A spinning brush under a robot's front corner flicks dirt out of room corners. This part joins its bristles to a hard hub. Heights are above the floor, radii from the spin axis.

- Hub: a nylon disc, 20.6 mm across, from 4 to 5.2 mm up, with six round notches in its edge. A 10 mm boss stands above it.
- The robot's underside is 8 mm up over the hub.
- Three bundles of nylon bristles, each 2.5 mm thick and about 55 mm long, spread evenly. Their tips sweep a 78 mm radius and must stay on the floor, also where it dips.
- 170 rpm, with up to 0.2 N m when caught in a rug. It must not scratch skirting boards.
- The owner pulls the brush off by hand.
- 120,000 a year.

Bristles held rigidly would either float over dips or soon splay out. So each bundle sits in a rubbery arm that points 19° downward, and the floor bends it flat. Near the hub the arm thins from 4 to 2.6 mm over 10 mm. Stiffness goes with thickness cubed, so that neck is about a quarter as stiff as the rest and does most of the bending.

Thermoplastic elastomer of 70 Shore A is soft on skirting boards and moulds like any plastic. It is shot round the hub and the bristles in one go, gripping each bundle over 7 mm.

On the hub it forms a 23 mm cap with 1 mm of skin toward the floor. It fills the six notches, which carry the torque, and hooks 0.8 mm behind the disc's edge. A lug between two arms gives the thumb a hold.

The model, in OpenSCAD:

```openscad
// Brush arms. Elastomer of 70 Shore A, moulded over the hub and the roots of the tufts. The floor lays an arm flat with 0.1 N.
// Drawn upside down: z grows toward the floor, which lies at z = 96; the spin axis is x = y = 0.

$fn = 96;
EPS = 0.01;

DRAFT = 0.7;
BRUSH_RISE = 19;
HUB_D = 23;
HUB_Z = 93;
DOME_Z = 88;
ARM_R = 32;
ARM_NECK = [3.5, 13.5];
NECK_T = 2.6;
HUB_DISC = 20.6;
HUB_SKIN = 1;

TUFT_D = 2.5;
TUFT_DEEP = 7;
ARM_ROOT = [HUB_D / 2 - 2, 0, HUB_Z - 2.6];
ARM_L = (ARM_R - ARM_ROOT[0]) / cos(BRUSH_RISE);
ARM_TURNS = [0, 120, 240];

r = HUB_D / 2;
skin_at = 2 - NECK_T;
rim_z = DOME_Z + 0.4;
disc_z = HUB_Z - 2.2;

function xy(c) = [c[0], c[1]];
function unit(v) = v / norm(v);

// The arc that rounds corner p between its neighbours a and b.
function arc(a, p, b, radius, steps = 24) =
    let (
        u = unit(a - p),
        v = unit(b - p),
        half = acos(u * v) / 2,
        centre = p + unit(u + v) * radius / sin(half),
        from = p + u * radius / tan(half) - centre,
        start = atan2(from[1], from[0]),
        sweep = (cross(u, v) < 0 ? 1 : -1) * (180 - 2 * half)
    )
    [for (k = [0:steps]) centre + radius * [cos(start + sweep * k / steps), sin(start + sweep * k / steps)]];

// A face through corners [x, y] or [x, y, corner radius].
module outline(corners) {
    n = len(corners);
    polygon([
        for (i = [0:n - 1])
            each len(corners[i]) > 2
                ? arc(xy(corners[(i + n - 1) % n]), xy(corners[i]), xy(corners[(i + 1) % n]), corners[i][2])
                : [corners[i]]
    ]);
}

// A convex outline at z0, drawn up to z1; it narrows on the way.
module drafted(z0, z1) {
    hull() {
        translate([0, 0, z0])
            linear_extrude(EPS) children();
        translate([0, 0, z1 - EPS])
            linear_extrude(EPS) offset(delta = -(z1 - z0) * tan(DRAFT)) children();
    }
}

// A brush arm's frame: z runs out along it, from the hub.
module arm_line(turn = 0) {
    rotate([0, 0, turn])
        translate(ARM_ROOT)
            rotate([0, -BRUSH_RISE, 0])
                rotate([90, 0, 90])
                    children();
}

module hub() {
    h = HUB_Z - rim_z;
    translate([0, 0, rim_z])
        rotate_extrude()
            outline([[0, h], [r - 0.1, h, 1.6], [r, 0], [0, 0]]);
}

module arm() {
    n0 = ARM_NECK[0];
    n1 = ARM_NECK[1];
    difference() {
        translate([0, 0, 0.8])
            linear_extrude(ARM_L - 0.8)
                outline([[-2.9, -2], [2.9, -2], [2.7, 2, 0.8], [-2.7, 2, 0.8]]);
        // neck; the outline lies in y, z
        rotate([90, 0, 90])
            linear_extrude(8, center = true)
                polygon([[skin_at, n0], [skin_at, n1], [-2.2, n1 + 1.6], [-2.2, n0 - 1]]);
        translate([0, 0, ARM_L - TUFT_DEEP])
            cylinder(d = TUFT_D, h = TUFT_DEEP + EPS);
    }
}

module thumb_lug() {
    rotate([0, 0, 60])
        drafted(rim_z, HUB_Z - 1.2)
            outline([[r - 2, -4], [r + 5.5, -1.8, 1.2], [r + 5.5, 1.8, 1.2], [r - 2, 4]]);
}

// The seat of the hub and its disc. The notches in the disc's edge key the arms.
module hub_seat() {
    bore_r = HUB_D / 2 - 2;
    bore_h = disc_z - (DOME_Z - 1) + EPS;
    disc_h = HUB_Z - HUB_SKIN - disc_z;
    difference() {
        union() {
            translate([0, 0, DOME_Z - 1])
                cylinder(r1 = bore_r, r2 = bore_r - bore_h * tan(DRAFT), h = bore_h);
            translate([0, 0, disc_z])
                cylinder(d = HUB_DISC, h = disc_h);
        }
        for (a = [30:60:330])
            translate([HUB_DISC / 2 * cos(a), HUB_DISC / 2 * sin(a), disc_z])
                cylinder(d = 2.4, h = disc_h + EPS);
    }
}

difference() {
    union() {
        hub();
        for (turn = ARM_TURNS)
            arm_line(turn) arm();
        thumb_lug();
    }
    hub_seat();
}
```
